A robot's plinth is hidden by a two-part hood. Each half has a folded top of 3 mm steel sheet, still open at its outer side. This part closes that side. Heights are from the floor, lengths from the plinth's middle.

- The top's outer profile: upright ends at ±455 mm, from 2 to 192 mm high; slopes from there to ±397 mm at 234 mm; level between. Its four bends have an outer radius of 6 mm.
- The top's open edge is flush with the side of a 20 mm thick floor plate, 900 mm long.
- That plate has M6 threads in its side, 11 mm high, at −380, 0 and 380 mm.
- Top and side must come off as one piece, with no ledge that holds wet concrete grit.
- 1,600 a year.

The open side is flat, so a flat blank closes it and nothing needs folding. I take 3 mm DC01, the same thickness as the top, so that the two weld evenly along the corner.

The blank repeats the top's outer profile: 910 mm long, from 2 to 234 mm high, with 6 mm radii at the four upper corners to follow the bends. It lies against the top's cut edge, and the seam can be ground flush, which leaves no ledge for grit.

Three 6.6 mm holes take M6 screws into the floor plate. They lie 9 mm above the lower edge, which leaves 5.7 mm of sheet below each hole.

Laser cutting gives outline and holes in one pass without a tool. Powder coating waits until the side is welded to its top, so that the seam is covered too.

The part in CadQuery (millimetres):

```python
"""Cladding side."""

import cadquery as cq

CLEAR = {3: 3.4, 4: 4.5, 5: 5.5, 6: 6.6, 8: 9, 10: 11, 12: 13.5, 16: 18}

PLINTH_L = 910
PLINTH_H = 234
PLINTH_EDGE = 192
PLINTH_BEVEL = 58
CLADDING_T = 3
FLOOR_GAP = 2
CLADDING_SCREWS = [(-380, 11), (0, 11), (380, 11)]
PLINTH_PATH = [(PLINTH_L / 2, FLOOR_GAP), (PLINTH_L / 2, PLINTH_EDGE), (PLINTH_L / 2 - PLINTH_BEVEL, PLINTH_H),
               (PLINTH_BEVEL - PLINTH_L / 2, PLINTH_H), (-PLINTH_L / 2, PLINTH_EDGE), (-PLINTH_L / 2, FLOOR_GAP)]

side = (
    cq.Workplane("XY")
    .polyline(PLINTH_PATH).close()
    .extrude(CLADDING_T)
    .edges("|Z and (not <Y)").fillet(2 * CLADDING_T)
    .faces(">Z").workplane(origin=(0, 0, CLADDING_T))
    .pushPoints(CLADDING_SCREWS)
    .hole(CLEAR[6])
)

result = side
```
